One fixed seal parts the two air spaces of a vane motor. It must touch the chamber's 21 mm bore, both end floors, 16 mm apart, and the 8 mm hub that turns against it through about 100 degrees. It sits round a flat resin core, 4 by 13.5 mm, in a groove 2.3 mm wide; the core's rear end has a half-round notch of 1.6 mm diameter, 7.7 mm from the axis. The bore has a vee at the housing joint, 4.5 mm from the rear floor, 0.3 mm deep and 1.8 mm long. The motor must start at 0.15 MPa, where it gives only 0.11 N m, and hold 0.7 MPa, greased, at 5 to 60 °C. We need 3,000 a year.

Four surfaces have to be sealed without a gap at the corners, so the seal is one closed frame, pressed in nitrile of 60 Shore A.

As moulded, it stands 0.15 mm beyond the bore, the floors and the hub. The core pushes each side out by another 0.05 mm, so once fitted it is squeezed by nearly 0.2 mm. Low starting torque matters as much as tightness, so the 1.8 mm strip is bevelled to a land only 0.6 mm wide. The groove's 2.3 mm leaves the rubber room to spread sideways.

The window is 3.9 by 13.4 mm, 0.1 mm smaller each way than the core, so the frame stays in its groove during assembly. A half-round bump fits the core's notch and lets the frame go on one way only. That matters because a small nib on the outer edge has to fill the vee at the joint, which is nearer the rear floor.

The mould parts at the edge of the land, which keeps flash off the middle of the sealing band. The edge itself still seals, since the squeezed rubber also touches on the bevels beside it, so flash there must be trimmed to 0.1 mm at most, as on an O-ring.

The model, in build123d:

```python
"""Sector seal. Rubber frame that seals on the bore, both floors and the shaft's hub.

z runs along the chamber's axis from midway between the floors; the rear floor is at z = -8.
"""

from build123d import *

BORE_D = 21
HUB_D = 8
CHAMBER_L = 16
REAR_DEPTH = 4.5  # the rear half's share of the chamber
LEAD, LEAD_L = 0.3, 0.9  # lead-in at both mouths of the chamber; a nib on each seal fills the vee that they leave
SQUEEZE = 0.15
BEAD_W = 1.8
BEAD_LAND = 0.6
SEAL_H = 1.4
SEAL_STRETCH = 0.05
SEAL_KEY_D = 1.6
SEAL_KEY_R = 7.7


def seal_window(stretch=0):
    """The core that the seal is stretched round, or with stretch the seal's own smaller window; a notch in its rear end takes the seal one way only."""
    rubber = 2 * (SEAL_H - SQUEEZE + stretch)
    with BuildSketch(Plane.XZ) as window:
        with Locations(((BORE_D + HUB_D) / 4, 0)):
            Rectangle((BORE_D - HUB_D) / 2 - rubber, CHAMBER_L - rubber)
        with Locations((SEAL_KEY_R, (rubber - CHAMBER_L) / 2)):
            Circle(SEAL_KEY_D / 2, mode=Mode.SUBTRACT)
    return window.sketch


def bead(root):
    """A rubber blade from the radius root to the chamber's wall, bevelled to a narrow land, with its nib at the joint."""
    tip, half, joint = BORE_D / 2 + SQUEEZE, CHAMBER_L / 2 + SQUEEZE, REAR_DEPTH - CHAMBER_L / 2
    with BuildPart() as blade:
        with BuildSketch(Plane.XZ):
            Polygon((root, -half), (tip, -half), (tip, joint - LEAD_L), (tip + LEAD, joint), (tip, joint + LEAD_L), (tip, half), (root, half), align=None)
        extrude(amount=BEAD_W / 2, both=True)
        chamfer(blade.edges().filter_by(Axis.Y, reverse=True), (BEAD_W - BEAD_LAND) / 2)
    return blade.part


with BuildPart() as seal:
    add(bead(HUB_D / 2 - SQUEEZE))
    extrude(seal_window(SEAL_STRETCH), BEAD_W, both=True, mode=Mode.SUBTRACT)

result = seal.part
```
